A servo housing has two flat joints, and each needs a seal against rain and dust (IP54). One design serves both, so 24,000 a year.

In each joint the seal lies in a rectangular channel, 39 x 19 mm outside with 1.3 mm corners. The channel is 0.95 mm wide, and 0.62 mm high once the faces meet. At each corner its inner wall is cut away for about 2.5 mm along both sides, where a 2 mm screw passes. Screws draw the faces together until they touch. The fitter lays the seal round the channel's inner wall by hand, and it has to stay there while the other half is brought on, in one joint from above and in the other with the part turned over. Some grease will reach it.

Grease rules out rubbers that swell in oil, so it is NBR. The section is a round cord of 0.8 mm. Closed to 0.62 mm it is squeezed by 0.18 mm, or 22%. Its area of 0.50 mm² fills 85% of the channel's 0.59 mm², so the faces can still meet. That holds only for a close cord: at the usual ±0.08 mm the thickest, 0.88 mm, has 0.61 mm² and would keep them apart. So I limit the cord to ±0.05 mm, which in a channel of nominal size fills 96% at most and leaves at least 17% of squeeze. A channel only 0.03 mm lower or 0.04 mm narrower would be overfull, so I ask the housing's designer to let it come out larger but not smaller: 0.62 to 0.67 mm high and at least 0.95 mm wide. At 0.05 mm higher it still squeezes the thinnest cord by 11%.

It has to stay put upside down. I mould it as a rectangle 0.1 mm shorter and narrower inside than the channel's inner wall, so at its nominal size it clings there without glue. That isn't enough by itself: a rubber moulding of this length varies by 0.2 to 0.3 mm either way, so some seals will lie loose and would drop out. One moulded short enough to cling at every size would be drawn in at the open corners, toward the screws. So the fitter first wipes a thin film of grease along the inner wall, which holds the seal's 0.07 g in both joints. The corners are moulded in, at 0.8 mm radius on the cord's middle line; a plain ring would cut across them, where the inner wall is missing and the screws pass.

It is compression moulded and parted on the middle plane. The flash then lies on the inner and outer sides, away from the two lines that seal.

The model below is built to nominal sizes; the limits of the cord and the channel, and the grease, stand in its comments.

The part in FreeCAD (millimetres):

```python
"""Case gasket. A round cord, moulded a little short, to lie close round the channel's inner wall."""

import FreeCAD as App
import Part
from FreeCAD import Vector

GASKET_D = 0.8  # plus or minus 0.05, so that the thickest cord still fits the channel
GASKET_STRETCH = 0.1  # less than the moulding varies: a film of grease on the inner wall holds the seal
GROOVE_L = 39
GROOVE_W = 19
GROOVE_R = 1.3
GROOVE_B = 0.95  # at least; the channel is 0.62 to 0.67 high

short = 2 * GROOVE_B - GASKET_D + GASKET_STRETCH
x = (GROOVE_L - short) / 2
y = (GROOVE_W - short) / 2
r = GROOVE_R - GROOVE_B / 2
up = Vector(0, 0, 1)

path = Part.Wire([
    Part.makeLine(Vector(-x + r, -y, 0), Vector(x - r, -y, 0)),
    Part.makeCircle(r, Vector(x - r, -y + r, 0), up, 270, 360),
    Part.makeLine(Vector(x, -y + r, 0), Vector(x, y - r, 0)),
    Part.makeCircle(r, Vector(x - r, y - r, 0), up, 0, 90),
    Part.makeLine(Vector(x - r, y, 0), Vector(-x + r, y, 0)),
    Part.makeCircle(r, Vector(-x + r, y - r, 0), up, 90, 180),
    Part.makeLine(Vector(-x, y - r, 0), Vector(-x, -y + r, 0)),
    Part.makeCircle(r, Vector(-x + r, -y + r, 0), up, 180, 270),
])
cord = Part.Wire([Part.makeCircle(GASKET_D / 2, Vector(-x + r, -y, 0), Vector(1, 0, 0))])
gasket = path.makePipeShell([cord], True, False)

result = gasket
Part.show(result)
```
